- Upper plate of a small guarded quadcopter. Four motors hang from it, pack and camera sit on it, and its edge keeps walls off the 50 mm propellers below.
- Datum: midway between the rotors, x across, y aft, in mm.
- Motors, 16.5 across: (±44, ±29), four M2 each on a 9 mm circle.
- Posts, M2: (±72.8, ±32.5), (±44, 0), (±12.5, 38.5), (±6.5, -33).
- Control board below, M2 heads flush on top: (±12.75, -4.75) and (±12.75, 20.75).
- Rear holder, M2: (±6.5, 43.5).
- Camera mount, M2 from above, no nuts: (±15.8, -38.8), (±13.5, -21).
- Strap, 12 wide, round a 29 wide pack at y 10. Cable bush for a 6.5 hole at (0, -22). Upright tabs 4 x 5 at (±11.7, -35).
- Each rotor: 1.8 N, 12 mN·m. Edge shove: 100 N, no lasting bend.
- Under 37 g; 100 a year.

The shove and the mass limit pull against each other. I take 7075-T6 for its high yield strength, in 3 mm sheet, and rout it.

Each propeller gets a ring with a 53 mm bore and a 4.5 mm band, whose edge stands 6 mm outside the blade tips. Three 5.3 mm spokes carry each motor pad. One runs to the outer corner post, so a knock there has a straight way in, and two run to the body.

The underside is pocketed 2.3 mm deep, to a 0.7 mm skin between 0.9 mm ribs. Each square centimetre of pocket saves 0.65 g. The deck stays closed on top except for its openings. Round the post, board, holder and mount screws and over the motors the full 3 mm remains, so the mount's M2 threads have 3 mm of metal. The board's screws are countersunk, so their heads lie flush. Slots for the tabs have relieved corners, because the cutter leaves a 1 mm radius.

CAD program (build123d, mm):

```python
"""Top plate."""

import math
from build123d import *

TOP_T = 3
RIB, SKIN, POCKET_R = 0.9, 0.7, 1  # pockets in the underside save mass; a ring so pocketed yields at 125 N
LAND_R, DECK_RIBS, LEAST_POCKET = 2.8, (-14, 21), 20  # left full round screws and across the deck, and in corners of fewer square millimetres
ROTOR_X, ROTOR_Y = 44, 29
RING_R, BORE_R = 31, 26.5
WEB_R = 22  # hollow of the web between the rings of one side
DECK_FRONT, DECK_REAR, DECK_HALF = -42.5, 47, 30
BOSS_R = 3.5  # the ring swells round each corner post
POST_REACH, POST_ANGLE = 29, 7
PAD_R, SPOKE_W = 7, 5.3
SPOKE_ANGLES = (POST_ANGLE, 167.5, 210)
SPOKE_FILLET, CORNER_FILLET, FORK_FILLET = 2.5, 4.5, 1.5
GUSSET_X, GUSSET_R, GUSSET_TIP = 19.3, 32.3, 27  # three-cornered window between the rings
INSIDE_R = 1  # smallest inside corner that the router leaves
NOSE_NOTCH = (18, 3)
M2_CLEAR = 2.2
M2_SINK = 4.5
MOTOR_PCD, MOTOR_HOLE = 9, 4.2  # motor face: four M2 on a 9 mm circle
TOP_WINDOWS = [(0, 0.5, 16, 11), (0, 25.5, 16, 15)]  # x, y, width, length: under the battery pad
WINDOW_R = 3
LEAD_Y = -22
LEAD_HOLE = 6.5
REAR_POST, NOSE_POST = (12.5, 38.5), (6.5, -33)  # the nose pair holds the plate down on the upright tabs
CORNER_POST = (ROTOR_X + POST_REACH * math.cos(math.radians(POST_ANGLE)), ROTOR_Y + POST_REACH * math.sin(math.radians(POST_ANGLE)))
SIDES = (-1, 1)
POSTS = [*((sx * CORNER_POST[0], sy * CORNER_POST[1]) for sx in SIDES for sy in SIDES), *((sx * x, y) for x, y in ((ROTOR_X, 0), REAR_POST, NOSE_POST) for sx in SIDES)]
ROTORS = [(-ROTOR_X, ROTOR_Y, -1), (-ROTOR_X, -ROTOR_Y, 1), (ROTOR_X, ROTOR_Y, 1), (ROTOR_X, -ROTOR_Y, -1)]
MOTOR_D = 16.5
PIVOT_Y = -49.5
CHEEK_T, CHEEK_IN = 4, 9.7
CHEEK_R = 1.5
TAB_Y = 14.5
TAB_L = 5
TAB_PLAY = 0.2
ACTION_BACK = -37.6
HINGE_BACK = 6.6
HINGE_Y = ACTION_BACK + HINGE_BACK
MOUNT_SCREWS = [(sx * x, y) for x, y in ((15.8, -7.8), (13.5, 10)) for sx in SIDES]
PACK_W = 29
STRAP_W = 12
STRAP_Y = 10
STRAP_SLOT = (2.4, STRAP_W + 2.4)
BRIDGE_Y = 43.5
HOLDER_SCREW_X = 6.5
BOARD_Y = 8
STACK = 25.5


def polar(radius, angle, about=(0, 0)):
    return (about[0] + radius * math.cos(math.radians(angle)), about[1] + radius * math.sin(math.radians(angle)))


def square(pitch, y=0):
    return [(sx * pitch / 2, y + sy * pitch / 2) for sx in SIDES for sy in SIDES]


MOTOR_SCREWS = [polar(MOTOR_PCD / 2, angle, (x, y)) for x, y, _ in ROTORS for angle in range(0, 360, 90)]
STACK_SCREWS = square(STACK, BOARD_Y)
DECK_SCREWS = [(x, HINGE_Y + y) for x, y in MOUNT_SCREWS]
HOLDER_SCREWS = [(sx * HOLDER_SCREW_X, BRIDGE_Y) for sx in SIDES]


def guard_sketch():
    """The plate's outline: four rings, still without their openings, the deck, the three-cornered windows and the slots for the upright tabs."""
    hub = (ROTOR_X, ROTOR_Y)
    swell = math.degrees(math.acos((RING_R - BOSS_R) / POST_REACH))
    web = math.degrees(math.asin(ROTOR_Y / (RING_R + WEB_R)))
    waist = (polar(RING_R + WEB_R, -web, hub)[0] - WEB_R, 0)
    before, after = POST_ANGLE - swell, POST_ANGLE + swell
    with BuildSketch() as gusset:
        with Locations((GUSSET_X, 0)):
            Rectangle(ROTOR_X - GUSSET_X, ROTOR_Y, align=(Align.MIN, Align.CENTER))
        with Locations(hub, (ROTOR_X, -ROTOR_Y)):
            Circle(GUSSET_R, mode=Mode.SUBTRACT)
        fillet(gusset.vertices(), INSIDE_R)
        mirror(about=Plane.YZ)
    with BuildSketch() as guard:
        with BuildLine():
            RadiusArc(waist, polar(RING_R, -web, hub), WEB_R)
            CenterArc(hub, RING_R, -web, before + web)
            Line(polar(RING_R, before, hub), polar(BOSS_R, before, CORNER_POST))
            CenterArc(CORNER_POST, BOSS_R, before, 2 * swell)
            Line(polar(BOSS_R, after, CORNER_POST), polar(RING_R, after, hub))
            CenterArc(hub, RING_R, after, 180 - after)
            Polyline(polar(RING_R, 180, hub), (0, ROTOR_Y), (0, 0), waist)
        make_face()
        mirror(about=Plane.XZ)
        mirror(about=Plane.YZ)
        with Locations((0, DECK_FRONT)):
            Rectangle(2 * DECK_HALF, DECK_REAR - DECK_FRONT, align=(Align.CENTER, Align.MIN))
        fillet([v for v in guard.vertices() if min(abs(v.Y - DECK_FRONT), abs(v.Y - DECK_REAR)) < 0.01], INSIDE_R)
        with Locations((0, DECK_FRONT)):
            RectangleRounded(NOSE_NOTCH[0], 2 * NOSE_NOTCH[1], CHEEK_R, mode=Mode.SUBTRACT)
        add(gusset.sketch, mode=Mode.SUBTRACT)
        with Locations(*[(sx * (CHEEK_IN + CHEEK_T / 2), PIVOT_Y + TAB_Y) for sx in SIDES]):
            Rectangle(CHEEK_T + TAB_PLAY, TAB_L + TAB_PLAY, mode=Mode.SUBTRACT)
            with GridLocations(CHEEK_T + TAB_PLAY - 1.3 * INSIDE_R, TAB_L + TAB_PLAY - 1.3 * INSIDE_R, 2, 2):
                Circle(INSIDE_R, mode=Mode.SUBTRACT)  # corner reliefs
    return guard.sketch


def spoke_windows():
    """The three openings of each ring."""
    with BuildSketch() as ring:
        Circle(BORE_R)
        Circle(PAD_R, mode=Mode.SUBTRACT)
        for angle in SPOKE_ANGLES:
            with Locations(Rot(Z=angle)):
                Rectangle(RING_R, SPOKE_W, align=(Align.MIN, Align.CENTER), mode=Mode.SUBTRACT)
        corners = [Vector(v) for v in ring.vertices()]
        for corner in corners:
            if corner.length > BORE_R - 0.01:
                radius = CORNER_FILLET if corner.X > 0 else SPOKE_FILLET
            else:
                radius = FORK_FILLET if corner.length > PAD_R + 0.01 else SPOKE_FILLET
            fillet(ring.vertices().sort_by_distance(corner)[0], radius)
    with BuildSketch() as windows:
        with Locations((ROTOR_X, ROTOR_Y)):
            add(ring.sketch)
        mirror(about=Plane.XZ)
        mirror(about=Plane.YZ)
    return windows.sketch


def top_plate_sketch():
    guard, windows = guard_sketch(), spoke_windows()
    with BuildSketch() as plate:
        add(guard)
        add(windows, mode=Mode.SUBTRACT)
        with GridLocations(2 * ROTOR_X, 2 * ROTOR_Y, 2, 2):
            Circle(MOTOR_HOLE / 2, mode=Mode.SUBTRACT)
        for x, y, width, length in TOP_WINDOWS:
            with Locations((x, y)):
                RectangleRounded(width, length, WINDOW_R, mode=Mode.SUBTRACT)
        with Locations((0, LEAD_Y)):
            Circle(LEAD_HOLE / 2, mode=Mode.SUBTRACT)
        with Locations(*[(sx * (PACK_W + STRAP_SLOT[0] - 0.2) / 2, STRAP_Y) for sx in SIDES]):
            RectangleRounded(*STRAP_SLOT, INSIDE_R, mode=Mode.SUBTRACT)
    return plate.sketch


def pocket_sketch(outline, lands):
    """Each half of the plate less the lands, a spine and a rib along each edge, as far as a cutter of POCKET_R gets."""
    face, reach = outline.face(), RIB + POCKET_R
    inner = offset(Face(face.outer_wire()), -reach)
    borders = [*(offset(Face(wire), reach) for wire in face.inner_wires()), *(offset(land, POCKET_R) for land in lands)]
    with BuildSketch() as centres:
        add(inner)
        add(borders, mode=Mode.SUBTRACT)
        split(bisect_by=Plane.YZ.offset(RIB / 2 + POCKET_R))
    cells = [offset(cell, POCKET_R) for cell in centres.faces() if cell.area > LEAST_POCKET]
    with BuildSketch() as pockets:
        add(cells)
        mirror(about=Plane.YZ)
    return pockets.sketch


def top_pocket_sketch():
    with BuildSketch() as lands:
        with Locations(*POSTS, *STACK_SCREWS, *DECK_SCREWS, *HOLDER_SCREWS, (GUSSET_TIP, 0)):
            Circle(LAND_R)
        with Locations(REAR_POST):
            Rectangle(LAND_R, DECK_REAR - REAR_POST[1], align=(Align.MAX, Align.MIN))
        with GridLocations(2 * ROTOR_X, 2 * ROTOR_Y, 2, 2):
            Circle(MOTOR_D / 2)
        with Locations(*[(0, y) for y in DECK_RIBS]):
            Rectangle(2 * (GUSSET_X + LAND_R), RIB)
    return pocket_sketch(top_plate_sketch(), lands.faces())


outline, pockets = top_plate_sketch(), top_pocket_sketch()
with BuildPart() as plate:
    extrude(outline, amount=TOP_T, dir=(0, 0, 1))
    extrude(pockets, amount=TOP_T - SKIN, dir=(0, 0, 1), mode=Mode.SUBTRACT)
    with Locations(*POSTS, *MOTOR_SCREWS, *HOLDER_SCREWS):
        Hole(M2_CLEAR / 2)
    with Locations(*DECK_SCREWS):
        Hole(1)  # tapped M2
    with Locations(*[(x, y, TOP_T) for x, y in STACK_SCREWS]):
        CounterSinkHole(M2_CLEAR / 2, M2_SINK / 2, counter_sink_angle=90)

result = plate.part
```
